Datum: wrist centre; x toward the tool, y along the bend axis.
- Job: carry a robot's wrist head between two cheeks, and house its two motors. 300 a year.
- Rear: a Ø147 ring at x = −565 with a Ø88 spigot 4.5 long, twelve M5 screws on a 132 circle and a Ø4 pin midway between two.
- Near cheek: reducer, flange Ø95 seated at y = −49, body Ø74, twelve M3 on 84 and a Ø3 pin midway between two.
- Far cheek: bearing sleeve, spigot Ø56, seated at y = 62, six M4 on 68.
- Head: Ø100, from y = −40 to 50; swings ±125° with a Ø70 flange 110 out.
- Motors: 60 square, 110 long, at x = −288.5 (near) and −205 (far). Their 76 × 100 plates seat at y = ∓62, with M5 at ±21, ±42. Plugs are fitted by hand.
- A belt runs outside each cheek to the bend axis.
- Four leads, Ø15 together, enter from behind.
- Load: 550 N m of bending at the rear. Coolant mist.

The fork, motor bay and lead way make one hollow shape, so I sand-cast it in A356 round cores. It hangs at the end of the arm, which rules out iron.

The rear is a Ø98 tube with 7 mm walls. Its section modulus is 42 500 mm³, so 550 N m gives 13 MPa, and perhaps three times that at the rim of the plugged M12 hole through which the leads' clip is screwed down.

Each cheek has a pocket 18 deep in its outer face for the motor's plate and the pulleys' hubs, with a 12 mm rim for a gasketed cover against the mist. The near cheek carries a boss that reaches in to y = −42, because the reducer's body needs a pilot close to the head. Opposite each motor's tail a window 78 long lets a hand in to the plugs.

The two pilots on the bend axis must share one line, so they are bored in one set-up, and the rear flange is set from them.

The model, in build123d:

```python
"""Forearm."""

import math
from collections import namedtuple
from functools import cache
from build123d import *

FOREARM_L = 773  # axis 3 forward to the wrist centre
ORIGIN = (0, 0)
DRAFT = 1.1  # on walls that leave the sand
STOCK = 3  # on cast faces that are machined
SMALL_BLEND = 2
LEAD = 0.5  # lead-in of bores and spigots
EDGE_BREAK, EDGE_RUN = 0.5, 0.3  # on cut edges that a hand meets, and how far the cutter's point passes them
NOTCH_W = 3.2
REAM_STOCK, REAM_RUN = 0.2, 1  # a dowel hole is drilled so much smaller and deeper
Diamond = namedtuple("Diamond", "d length shank land")
DIAMOND_4 = Diamond(4, 10, 5, 0.8)
DIAMOND_3 = Diamond(3, 8, 4, 0.6)
PITCH = {3: 0.5, 4: 0.7, 5: 0.8, 6: 1, 8: 1.25, 10: 1.5, 12: 1.75}
TAP_DRILL = {3: 2.5, 4: 3.3, 5: 4.2, 6: 5, 8: 6.8, 10: 8.5, 12: 10.2}
Wave = namedtuple("Wave", "flange_d flange circle screws screw body depth out_z out_d out_circle out_screws out_screw bore in_d in_z in_circle dowel_r")
WAVE_20 = Wave(95, 8, 84, 12, 3, 74, 25.5, 19, 62, 38, 8, 4, 21, 34, 31.5, 27.5, 19)
Hat = namedtuple("Hat", "body circle screws screw depth out_z out_d flange out_circle bore in_d in_z in_circle")  # its wide flange is the output
WAVE_32 = Hat(115, 100, 12, 5, 0, 40.5, 142, 19.5, 132, 36, 50, 14, 43)
Clip = namedtuple("Clip", "bore reach screw")  # reach: from its screw to the middle of its loop
CLIP_4 = Clip(15, 18, 5)
CLIP_BAND = 2.5
CLIP_PORT_SCREW = 12
CLIP_LUG_D = 16
COLLAR_D = 147
OUTPUT_RING_END = 208
OUTPUT_SPIGOT = 88
FORE_BACK = OUTPUT_RING_END - FOREARM_L
FORE_FLANGE, FORE_TUBE_D, FORE_WALL = 20, 98, 7
FORK_L, FORK_R, FORK_Y, FORK_RIM = 294, 70, 82, 12
GAP_BACK, GAP_TOP_BACK, GAP_KNEE, GAP_NEAR, GAP_FAR = -128, -153, 38, -55, 53
CHEEK_BOSS_D, CHEEK_NEAR = 110, -42
POCKET_Y, MOTOR_SEAT_Y = 64, 62
HAND_WINDOW_L, HAND_WINDOW_TOP = 78, 56  # in the cheek at each wrist motor's tail, for its plugs
FORE_CLIP_X = -380  # a clip holds the wrist's leads in the tube's mouth
STRIP_X, STRIP_L, STRIP_W, STRIP_H, STRIP_Y, STRIP_PITCH = -233, 98, 14, 4, 41, 80
ZERO_RIBS_X = (-44, -6)
COVER_SCREW_R = 64.5
OUTPUT_5_Y = -38
SLEEVE_PILOT = 56
SLEEVE_FLANGE_D = 80
SLEEVE_CIRCLE = 68
BELT_PITCH = 5
SMALL_TEETH, LARGE_TEETH = 25, 40
BELT_5_TEETH = 148
BELT_6_TEETH = 107
MOTOR_PLATE_L = 76
MOTOR_PLATE_W = 100
MOTOR_PLATE_R = 12
SLOT_TRAVEL = 6
MOTOR_PLATE_SCREWS = [(u, v) for u in (-21, 21) for v in (-42, 42)]


def pitch_r(teeth):
    return teeth * BELT_PITCH / math.tau


def belt_span(teeth, first, second):
    """The distance between two pulleys that a belt of so many teeth fits."""
    step, span = pitch_r(second) - pitch_r(first), teeth * BELT_PITCH / 3
    for _ in range(20):
        lean = math.asin(step / span)
        span = ((teeth - (first + second) / 2) * BELT_PITCH - 2 * step * lean) / (2 * math.cos(lean))
    return span


MOTOR_5_X = -belt_span(BELT_5_TEETH, SMALL_TEETH, LARGE_TEETH)
MOTOR_6_X = -belt_span(BELT_6_TEETH, SMALL_TEETH, SMALL_TEETH)
SLOPE = math.tan(math.radians(DRAFT))


def way(axis):
    return spot(axis, ORIGIN, -1 if axis[0] == "-" else 1)


def spot(axis, at, along):
    xyz = list(at)
    xyz.insert("XYZ".index(axis[-1]), along)
    return Vector(*xyz)


def facing(axis, at, along):
    return Plane(spot(axis, at, along), x_dir=(0, 1, 0) if axis[-1] == "X" else (1, 0, 0), z_dir=way(axis))


def polar(r, angle, at=ORIGIN):
    return at[0] + r * math.cos(math.radians(angle)), at[1] + r * math.sin(math.radians(angle))


def circle(d, count, at=ORIGIN, start=0.0):
    return [polar(d / 2, start + 360 * k / count, at) for k in range(count)]


def rod(axis, at, d, start, end, draft=0.0):
    """A cylinder; with draft it narrows from start to end."""
    plane, length = facing(("+" if end > start else "-") + axis[-1], at, start), abs(end - start)
    if draft:
        return Solid.make_cone(d / 2, d / 2 - length * math.tan(math.radians(draft)), length, plane)
    return Solid.make_cylinder(d / 2, length, plane)


def outline(*corners):
    """A face through corners (u, v) or (u, v, radius)."""
    face = Face(Wire.make_polygon([(*c[:2], 0) for c in corners]))
    for u, v, *radius in corners:
        if radius and radius[0]:
            face = face.fillet_2d(radius[0], [face.vertices().sort_by_distance((u, v, 0))[0]])
    return face


def oblong(at, length, width, radius=0.0):
    return outline(*[(at[0] + a * length / 2, at[1] + b * width / 2, radius) for a, b in ((-1, -1), (1, -1), (1, 1), (-1, 1))])


def hull(a, ra, b, rb):
    """Two circles and their outer tangents."""
    heading = math.degrees(math.atan2(b[1] - a[1], b[0] - a[0]))
    spread = math.degrees(math.acos((ra - rb) / math.dist(a, b)))
    p = [polar(ra, heading + t, a) for t in (spread, 180, -spread)] + [polar(rb, heading + t, b) for t in (-spread, 0, spread)]
    return Face(Wire([Edge.make_three_point_arc(*p[:3]), Edge.make_line(p[2], p[3]), Edge.make_three_point_arc(*p[3:]), Edge.make_line(p[5], p[0])]))


def laid(axis, face, along):
    """A face drawn in (u, v), laid across the axis."""
    return face.moved(Location(spot(axis, ORIGIN, along)) * {"X": Plane.YZ, "Y": Plane.XZ, "Z": Plane.XY}[axis[-1]].location)


def prism(axis, face, start, end, draft=0.0):
    """An extrusion; with draft it narrows from start to end."""
    face, run = laid(axis, face, start), spot(axis, ORIGIN, end - start)
    if not draft:
        return Solid.extrude(face, run)
    return Solid.extrude_taper(face if face.normal_at().dot(run) > 0 else -face, run, draft)


def rounded(solid, axis, radius):
    """The solid with the rim of its furthest face along the axis rounded."""
    return solid.fillet(radius, solid.faces().sort_by(Axis((0, 0, 0), way(axis)))[-1].edges())


def spun(profile, plane=Plane.XY):
    """A profile of (radius, height) turned about the plane's normal."""
    return Solid.revolve(laid("Y", outline(*profile), 0), 360, Axis.Z).moved(plane.location)


def blend(part, solid, radius, where=lambda at: True):
    """Adds a solid to the part being built, with a fillet round its root, or on those edges of it whose middles lie where given."""
    add(solid)
    fillet([e for e in part.edges(Select.NEW) if where(e.center())], radius)


Seat = namedtuple("Seat", "name axis at d mouth floor cored fit lead", defaults=(0, False, (LEAD, 45)))  # round pocket; a fit has a lead-in: depth, angle
Land = namedtuple("Land", "name axis at length width mouth floor radius")  # flat face within a rounded rectangle
Drilled = namedtuple("Drilled", "name axis points d mouth depth sink", defaults=(0,))  # sink: countersink across
Sunk = namedtuple("Sunk", "name axis points d mouth depth")  # counterbore with a flat floor
Tapped = namedtuple("Tapped", "name axis points d mouth depth through", defaults=(0,))  # through: the drill's depth, where it passes a wall or stops short in it
Reamed = namedtuple("Reamed", "name axis points d mouth depth")  # H7
Notch = namedtuple("Notch", "name axis at angle inner outer mouth depth")  # a slot along a radius
Broken = namedtuple("Broken", "name axis at d mouth")  # the outer edge of a faced boss


def drill_depth(hole):
    """How deep a hole has its drill's full diameter."""
    if isinstance(hole, Reamed):
        return hole.depth + REAM_RUN
    return hole.through or hole.depth + 3 * PITCH[hole.d] if isinstance(hole, Tapped) else hole.depth


def drill_size(hole):
    return TAP_DRILL[hole.d] if isinstance(hole, Tapped) else round(hole.d - REAM_STOCK * isinstance(hole, Reamed), 2)


def dowel_hole(name, axis, at, dowel, mouth):
    return Reamed(name, axis, [at], dowel.d, mouth, dowel.length / 2)


def notch_ends(f):
    return polar(f.inner + NOTCH_W / 2, f.angle, f.at), polar(f.outer + NOTCH_W, f.angle, f.at)


def swarf(f):
    """The solids that a feature takes away."""
    if isinstance(f, Land):
        return [prism(f.axis, oblong(f.at, f.length, f.width, f.radius), f.floor, f.mouth)]
    if isinstance(f, Notch):
        (inner, outer), up = notch_ends(f), sum(way(f.axis))
        return [prism(f.axis, hull(inner, NOTCH_W / 2, outer, NOTCH_W / 2), f.mouth - up * f.depth, f.mouth + up)]
    if isinstance(f, Broken):
        r = f.d / 2
        return [spun([(r - EDGE_BREAK, 0), (r + EDGE_RUN, -EDGE_BREAK - EDGE_RUN), (r + EDGE_BREAK + 2 * EDGE_RUN, 0)], facing(f.axis, f.at, f.mouth))]
    if isinstance(f, Seat):
        r, depth, (lead, angle) = f.d / 2, abs(f.mouth - f.floor), f.lead
        mouth = [(r, -lead), (r + lead * math.tan(math.radians(angle)), 0)] if f.fit else [(r, 0)]
        return [spun([(0, -depth), (r, -depth), *mouth, (0, 0)], facing(f.axis, f.at, f.mouth))]
    r, depth = f.d / 2, drill_depth(f)
    if isinstance(f, Sunk):
        return [spun([(0, -depth), (r, -depth), (r, 0), (0, 0)], facing(f.axis, at, f.mouth)) for at in f.points]
    if isinstance(f, Drilled):
        wall = [(r, -depth), (r, r - f.sink / 2), (f.sink / 2, 0)] if f.sink else [(r, -depth), (r, 0)]
    elif depth > f.depth:
        wall = [(drill_size(f) / 2, -depth), (drill_size(f) / 2, -f.depth), (r, -f.depth), (r, 0)]
    else:
        wall = [(r, -depth), (r, 0)]
    return [spun([(0, -depth - 0.6 * wall[0][0]), *wall, (0, 0)], facing(f.axis, at, f.mouth)) for at in f.points]


def machine(features):
    """Cuts the features into the part being built."""
    for feature in features:
        add(swarf(feature), mode=Mode.SUBTRACT)


def between_screws(d, count, at=ORIGIN, start=0.0):
    """A dowel's place on a ring of screws."""
    return polar(d / 2, start + 180 / count, at)


def from_behind(at):
    return at[0], -at[1]


def clip_height(clip):
    return clip.bore / 2 + CLIP_BAND


CLIP_LUG_Y = -clip_height(CLIP_4)
FORE_SCREWS, FORE_DOWEL = circle(WAVE_32.out_circle, WAVE_32.screws), between_screws(WAVE_32.out_circle, WAVE_32.screws)  # from behind
SEAT_5_Y = OUTPUT_5_Y - WAVE_20.out_z + WAVE_20.flange
COVER_SCREWS = [*[(-FORK_L * k / 3, z) for k in range(4) for z in (-COVER_SCREW_R, COVER_SCREW_R)], (COVER_SCREW_R, 0), (-FORK_L - COVER_SCREW_R, 0)]
STRIP_HOLES = [(STRIP_X + x, y) for x in (-STRIP_PITCH / 2, STRIP_PITCH / 2) for y in (-STRIP_Y, STRIP_Y)]
SLEEVE_SCREWS, FORE_CLIP = circle(SLEEVE_CIRCLE, 6), (FORE_CLIP_X, 0)


def plate_screws(x):
    return [(x + u, v) for u, v in MOTOR_PLATE_SCREWS]


def stadium(r):
    return hull((-FORK_L, 0), r, ORIGIN, r)


def fork_gap(z):
    """The plan of the gap between the cheeks at height z."""
    flare, ease = max(abs(z) - GAP_KNEE, 0) / (FORK_R - GAP_KNEE), abs(z) * SLOPE
    back, corner = GAP_BACK + flare * (GAP_TOP_BACK - GAP_BACK) - ease, 20 - 17 * flare
    near, far = GAP_NEAR - ease, GAP_FAR + ease
    plan = outline((back, near + corner), (back + corner, near), (FORK_R + 5, near), (FORK_R + 5, far), (back + corner, far), (back, far - corner))
    return laid("Z", plan, z).outer_wire()


@cache
def forearm_skin():
    face, tube = FORE_BACK + FORE_FLANGE, FORE_TUBE_D / 2
    with BuildPart() as forearm:
        add(prism("Y", stadium(FORK_R), -FORK_Y - STOCK, FORK_Y + STOCK))
        blend(forearm, spun([(0, FORE_BACK - STOCK), (COLLAR_D / 2, FORE_BACK - STOCK), (COLLAR_D / 2, face - 0.5, 1), (tube, face + 0.5, 4), (tube, -FORK_L), (0, -FORK_L)], facing("+X", ORIGIN, 0)), 5)
        add(Solid.make_loft([fork_gap(z) for z in (-FORK_R - 1, -GAP_KNEE, 0, GAP_KNEE, FORK_R + 1)], True), mode=Mode.SUBTRACT)
        fillet(forearm.edges(Select.NEW).filter_by_position(Axis.X, GAP_BACK, FORK_R), SMALL_BLEND)
        add(Solid.make_loft([laid("Y", Face(Wire.make_circle(r)), y).outer_wire() for r, y in ((CHEEK_BOSS_D / 2 + 3, GAP_NEAR - 3), (CHEEK_BOSS_D / 2, CHEEK_NEAR))], True))
        for y in (-STRIP_Y, STRIP_Y):
            ends = [(STRIP_X + side * (STRIP_L - STRIP_W) / 2, y) for side in (-1, 1)]
            blend(forearm, rounded(prism("Z", hull(ends[0], STRIP_W / 2, ends[1], STRIP_W / 2), FORK_R - 1, FORK_R + STRIP_H, 5), "+Z", 1.5), SMALL_BLEND)
        for x, ramp in zip(ZERO_RIBS_X, (-14, -8)):  # zero marks of axis 5
            add(prism("Y", outline((x + ramp, FORK_R - 2), (x + 4, FORK_R - 2), (x + 3.5, FORK_R + 5), (x, FORK_R + 5)), GAP_FAR + 4, FORK_Y - 1))
    return forearm.part


@cache
def forearm_room():
    """The tube's bore, the motor bay and a belt pocket in each cheek."""
    r, side = FORK_R - FORE_WALL, POCKET_Y - 10
    nose = [(-FORK_L, r), (GAP_TOP_BACK - 6, r), (GAP_BACK - 9, GAP_KNEE - 4), (GAP_BACK - 9, 4 - GAP_KNEE), (GAP_TOP_BACK - 6, -r), (-FORK_L, -r)]
    with BuildPart() as room:
        add(prism("Y", Face(Wire([*Wire.make_polygon(nose, close=False).edges(), Edge.make_three_point_arc(nose[-1], (-FORK_L - r, 0), nose[0])])), -side, side))
        add(rod("X", ORIGIN, FORE_TUBE_D - 2 * FORE_WALL, FORE_BACK - STOCK - 1, -FORK_L))
        for sign in (-1, 1):
            add(rounded(prism("Y", stadium(FORK_R - FORK_RIM), sign * POCKET_Y, sign * (FORK_Y + STOCK + 1)), "+Y" if sign < 0 else "-Y", 3))
        add(prism("Y", oblong(((MOTOR_5_X + MOTOR_6_X) / 2, 0), MOTOR_6_X - MOTOR_5_X + 72, 68, 5), -POCKET_Y - 1, POCKET_Y + 1))
        for x, sign in ((MOTOR_5_X, -1), (MOTOR_6_X, 1)):  # a notch passes each motor's sockets, and a window opposite lets a hand in to its plugs
            add(prism("Y", oblong((x, 30), 30, 36, 3), 0, sign * (POCKET_Y + 1)))
            window = oblong((x, HAND_WINDOW_TOP / 2), HAND_WINDOW_L, HAND_WINDOW_TOP, 5) & stadium(HAND_WINDOW_TOP + 0.5)
            add(prism("Y", window.face(), 0, -sign * (POCKET_Y + 1)))
        add(rod("Y", FORE_CLIP, CLIP_LUG_D, FORE_WALL / 2 - FORE_TUBE_D / 2, CLIP_LUG_Y, DRAFT), mode=Mode.SUBTRACT)
        add(rod("Y", ORIGIN, WAVE_20.body - 2 * STOCK, CHEEK_NEAR + 1, -POCKET_Y - 1))
        add(rod("Y", ORIGIN, WAVE_20.flange_d - 2 * STOCK, SEAT_5_Y - STOCK, -POCKET_Y - 1))
        add(rod("Y", ORIGIN, SLEEVE_PILOT - 2 * STOCK, GAP_FAR - 1, POCKET_Y + 1))
    return room.part


FORK_MID = (-FORK_L / 2, 0)
FOREARM_CUTS = dict(
    near=Land("near cover face", "-Y", FORK_MID, FORK_L + 2 * FORK_R + 8, 2 * FORK_R + 8, -FORK_Y - STOCK, -FORK_Y, FORK_R),
    near_screws=Tapped("near cover screws", "-Y", COVER_SCREWS, 4, -FORK_Y, 9),
    plate_5=Land("motor 5 plate", "-Y", (MOTOR_5_X, 0), MOTOR_PLATE_L + SLOT_TRAVEL, MOTOR_PLATE_W + 1, -POCKET_Y - 3, -MOTOR_SEAT_Y, MOTOR_PLATE_R + 1),
    plate_5_screws=Tapped("motor 5 plate screws", "-Y", plate_screws(MOTOR_5_X), 5, -MOTOR_SEAT_Y, 8, 8),
    flange=Seat("reducer face", "-Y", ORIGIN, WAVE_20.flange_d + 1, -POCKET_Y, SEAT_5_Y, WAVE_20.body - 2 * STOCK),
    pilot=Seat("reducer pilot", "-Y", ORIGIN, WAVE_20.body, SEAT_5_Y, CHEEK_NEAR + 1, WAVE_20.body - 2 * STOCK, True),
    reducer=Tapped("reducer screws", "-Y", circle(WAVE_20.circle, WAVE_20.screws), 3, SEAT_5_Y, 7, 7),
    far=Land("far cover face", "+Y", FORK_MID, FORK_L + 2 * FORK_R + 8, 2 * FORK_R + 8, FORK_Y + STOCK, FORK_Y, FORK_R),
    far_screws=Tapped("far cover screws", "+Y", COVER_SCREWS, 4, FORK_Y, 9),
    plate_6=Land("motor 6 plate", "+Y", (MOTOR_6_X, 0), MOTOR_PLATE_L + SLOT_TRAVEL, MOTOR_PLATE_W + 1, POCKET_Y + 3, MOTOR_SEAT_Y, MOTOR_PLATE_R + 1),
    plate_6_screws=Tapped("motor 6 plate screws", "+Y", plate_screws(MOTOR_6_X), 5, MOTOR_SEAT_Y, 8, 8),
    sleeve_face=Seat("sleeve face", "+Y", ORIGIN, SLEEVE_FLANGE_D + 2, POCKET_Y, MOTOR_SEAT_Y, SLEEVE_PILOT - 2 * STOCK),
    sleeve=Seat("sleeve pilot", "+Y", ORIGIN, SLEEVE_PILOT, MOTOR_SEAT_Y, GAP_FAR - 1, SLEEVE_PILOT - 2 * STOCK, True),
    sleeve_screws=Tapped("sleeve screws", "+Y", SLEEVE_SCREWS, 4, MOTOR_SEAT_Y, 9, 9),
    back=Seat("flange face", "-X", ORIGIN, COLLAR_D + 2, FORE_BACK - STOCK, FORE_BACK, FORE_TUBE_D - 2 * FORE_WALL),
    spigot=Seat("flange pilot", "-X", ORIGIN, OUTPUT_SPIGOT, FORE_BACK, FORE_BACK + 6, FORE_TUBE_D - 2 * FORE_WALL, True),
    bolts=Tapped("flange screws", "-X", FORE_SCREWS, WAVE_32.screw, FORE_BACK, 13.5),
    dowel_4=dowel_hole("flange dowel", "-X", FORE_DOWEL, DIAMOND_4, FORE_BACK),
    dowel_5=dowel_hole("reducer dowel", "-Y", from_behind(between_screws(WAVE_20.circle, WAVE_20.screws)), DIAMOND_3, SEAT_5_Y),
    clip_port=Tapped("way to the leads' clip", "+Y", [FORE_CLIP], CLIP_PORT_SCREW, FORE_TUBE_D / 2, FORE_WALL + 0.5, FORE_WALL + 0.5),
    clip=Tapped("clip of the wrist's leads", "+Y", [FORE_CLIP], CLIP_4.screw, CLIP_LUG_Y, 10),
    strips=Tapped("accessory strips", "+Z", STRIP_HOLES, 4, FORK_R + STRIP_H, 6),
)

with BuildPart() as forearm:
    add(forearm_skin())
    add(forearm_room(), mode=Mode.SUBTRACT)
    machine(FOREARM_CUTS.values())

result = forearm.part
```
